One hoop for each machine, 20 a year: the upright wall of a welded vibrating bowl that lifts small plastic parts up a spiral track.

Heights are from the bowl's underside. A base disc 450 mm across and 3 thick fits inside the hoop at the bottom. A flat rim ring lies on top, with its underside at 33 and its inner edge at 225 mm radius. The spiral track, 12 mm wide, is welded to the inside. An outlet block between heights 20 and 33 takes up 65 degrees of the wall's place.

The bowl twists 0.2 degrees each way at 60 to 70 Hz. Parts rub along the wall all day, and it will be coated after welding. Every joint to its neighbours is TIG welded.

A hoop this size has no need of a tool: a strip of 304 is laser cut, rolled round and closed with one weld. At 2 mm thick and 450 mm inside, the strip is π x 452 = 1,420 mm long. Stainless sheet welds directly to the rest of the bowl.

The height of 33 mm puts the top edge exactly under the rim ring, and the 450 mm bore fits round the base disc, so both neighbours locate the hoop for welding.

For the outlet, 65 degrees of the upper edge is cut down to 20 mm. The lower 20 mm runs on unbroken, which keeps the hoop round during rolling and welding and gives the outlet block a ledge to stand on. The round edges are broken by 0.3 mm, so the coating doesn't thin out on a sharp corner.

The part in build123d (millimetres):

```python
"""Near bowl wall."""

from math import cos, degrees, pi, radians, sin, tan
from types import SimpleNamespace as Sizes
from typing import NamedTuple
from build123d import *

UP = (0, 0, 1)
CUT = Mode.SUBTRACT
EDGE_BREAK = 0.3  # filed on the cut edges of plates too large to tumble
CAP = "ISO4762"
BUTTON = "ISO7380"


class Screws(NamedTuple):
    """Like screws: the way their heads face, and the points that the heads bear on."""
    d: int
    length: float
    way: tuple
    points: list
    kind: str = CAP
    name: str = ""

    def at(self, *places):
        """The same screws in each of these places, which all turn them the same way."""
        way = (Location((0, 0, 0), places[0].orientation) * Pos(self.way)).position
        return self._replace(way=tuple(way), points=[tuple((place * Pos(p)).position) for place in places for p in self.points])


def grid(xs, ys, zs):
    return [(x, y, z) for x in xs for y in ys for z in zs]


def axis_at(point, way):
    return Plane(origin=point, z_dir=way).location


PITCH = 19.6
COVER_W = 14.6
COVER_H = 3.8
PLASTIC = Sizes(long=18.4, wide=11.6, thick=2.3, bore=4, peg=1.6)  # the plate, with its two pegs underneath
BUSHING_X = -61
RIVET_X = BUSHING_X - 10 * PITCH
BED_H = 24
FLOOR_H = 20
GROOVE_H = 17.5
STRIP_T = 5
TRACK_H = BED_H + STRIP_T
OVERLAY_T = 6  # plates that lie on the strips
OVERLAY_H = TRACK_H + OVERLAY_T
RAIL_START, RAIL_FLAT, RAIL_R1, RAIL_CLIMB, RAIL_RISE, RAIL_R2, RAIL_ENTRY = RIVET_X - 10, 43, 220, 46, 43, 150, 16
RAIL_W = round(PLASTIC.wide + 0.4)
RAIL_FLOOR = 8
RAIL_GROOVE = PLASTIC.peg + 0.4  # between the two runners


def on_runs(runs, s, lift):
    """How far out and up, and at what slope, a point lies that is s along these (length, radius) runs and lift above them."""
    out, up, slope = 0, 0, 0
    for length, r in runs:
        step = max(min(s, length), 0)
        if r:
            out, up, slope = out + r * (sin(slope + step / r) - sin(slope)), up + r * (cos(slope) - cos(slope + step / r)), slope + step / r
        else:
            out, up = out + step * cos(slope), up + step * sin(slope)
        s -= length
    return out - lift * sin(slope), up + lift * cos(slope), degrees(slope)


def rail_point(s, lift=0):
    """(x, z) at a distance s along the plate rail's underside, raised square to it by lift."""
    out, up, _ = on_runs(RAIL_RUNS, s, lift)
    return RAIL_START - out, OVERLAY_H + up


RAIL_RUNS = [(RAIL_FLAT, 0), (RAIL_R1 * radians(RAIL_CLIMB), RAIL_R1), (RAIL_RISE, 0), (RAIL_R2 * radians(RAIL_CLIMB - RAIL_ENTRY), -RAIL_R2)]
RAIL_MOUTH = rail_point(sum(length for length, _ in RAIL_RUNS), RAIL_FLOOR)[0]  # cut plumb, to meet the near bowl's outlet
DOCK_GAP = 1.5
STAND_TOP_T = 8
STAND_Z = 102
BUFFER_H = 20
DECK_H = 62
DISC_H = 185
DISC_T = 20
LEAF = (105, 55, 2)
LEAF_LEAN = 40
LEAF_R = 90
LEAF_STACK = 7 * LEAF[2]  # four leaves with spacers of the same strip between them; a bank is trimmed by changing a leaf for a spacer
BOWL_H = 35
RIM_W = 25
OUTLET_T = 15
BOWL_T = 2
BOWL_BASE_T = 3
SPIRAL_CLIMB = 3
OUTLET_ARC = (240, 305)
OUTLET_NOSE = 25
WIPER = Sizes(ends=(6, 40), pad=18, tip=4, slot=7)  # it is set in its slots with the parts running
RIM_H = BOWL_H - BOWL_T
NEAR = Sizes(stand=(-879, 172), side=500, leg=600, dock=RAIL_MOUTH - DOCK_GAP, heading=0, skew=7, turn=-6, riser=30, d=500, outlet=(240, 33), inset=21,
             bolt=(60, 32, 5, 30), track=RAIL_W, groove=RAIL_GROOVE, part_h=PLASTIC.thick, leaves=4)
FAR = Sizes(stand=(720, -231), side=400, leg=660, dock=587, heading=180, skew=0, turn=45, riser=0, d=450, outlet=(150, 25), inset=15,
            bolt=(32, 12, 5, 30), track=COVER_W + 0.4, groove=FLOOR_H - GROOVE_H, part_h=COVER_H, leaves=3)
for f in (NEAR, FAR):  # a bowl's pieces are drawn with the outlet toward +x
    f.top, f.bowl_h = STAND_Z + f.leg + STAND_TOP_T, DISC_H + DISC_T + f.riser
    f.wall, f.run_h = f.d / 2 - RIM_W, RIM_H - f.part_h - 0.5
    f.track_r = f.wall - f.track / 2
    f.cone_r = f.wall - f.track - 1
    f.lead = 2 * pi * f.track_r * tan(radians(SPIRAL_CLIMB))
    f.spiral_arc = 360 * (f.run_h - BOWL_BASE_T) / f.lead
    f.selector = Rot(0, 0, OUTLET_ARC[0] + 90) * Pos(0, -f.track_r, 0)  # x along the track, y toward the bowl's middle
    f.nose = Pos(f.outlet[0] - OUTLET_NOSE, f.inset - f.d / 2, 0) * Rot(0, 0, -f.skew)
    f.tip = (f.nose * Pos(OUTLET_NOSE, 0, 0)).position
    f.place = Pos(Vector(f.dock, 0, f.top + BUFFER_H) - f.tip.rotate(Axis.Z, f.heading + f.skew))
    f.drive, f.bowl = f.place * Rot(0, 0, f.turn), f.place * Pos(0, 0, f.bowl_h) * Rot(0, 0, f.heading + f.skew)
    f.cover_screws = Screws(3, 6, UP, grid((10, f.outlet[0] - OUTLET_NOSE), [4 - f.d / 2], [BOWL_H]), BUTTON)
    f.wiper_screws = Screws(3, 6, UP, grid((WIPER.ends[0] + 8, WIPER.ends[1] - 8), [-(f.track + WIPER.pad) / 2], [BOWL_H]), BUTTON)
LEAF_PLACE = Pos(LEAF_R, 0, (DECK_H + DISC_H) / 2) * Rot(LEAF_LEAN, 0, 0)  # x across the leaf, y through it, z along it
for f in (NEAR, FAR):
    layers = [LEAF[2] * (2 * k + 1 - f.leaves) for k in range(f.leaves)]
    f.stack = [LEAF_PLACE * Pos(0, y, 0) for y in layers]
    f.spacers = [LEAF_PLACE * Pos(0, y - LEAF[2], 0) for y in layers if y - LEAF[2] > -LEAF_STACK / 2]


def rounds(d, points, way, length, mode=Mode.ADD):
    """Cylinders from these points along a way."""
    with Locations(*[axis_at(point, way) for point in points]):
        Cylinder(d / 2, length, align=(Align.CENTER, Align.CENTER, Align.MIN), mode=mode)


def holes(d, points, way, depth, lead_in=0):
    rounds(d, points, way, depth, CUT)
    if lead_in:
        with Locations(*[axis_at(point, way) for point in points]):
            Cone(d / 2 + lead_in, d / 2, lead_in, align=(Align.CENTER, Align.CENTER, Align.MIN), mode=CUT)


def sector(radii, angles, ends, mode=Mode.ADD):
    """Part of a ring about z."""
    with BuildSketch(Plane.XZ.rotated((0, 0, angles[0]))) as section, Locations((radii[0], ends[0])):
        Rectangle(radii[1] - radii[0], ends[1] - ends[0], align=Align.MIN)
    revolve(section.sketch, Axis.Z, angles[1] - angles[0], mode=mode)


f = NEAR
r = f.wall

with BuildPart() as hoop:
    rounds(2 * (r + BOWL_T), [(0, 0, 0)], UP, RIM_H)
    holes(2 * r, [(0, 0, 0)], UP, RIM_H)
    chamfer(hoop.edges().filter_by(GeomType.CIRCLE), EDGE_BREAK)
    sector((r - BOWL_T, r + 2 * BOWL_T), OUTLET_ARC, (BOWL_H - OUTLET_T, RIM_H), CUT)

result = hoop.part
```
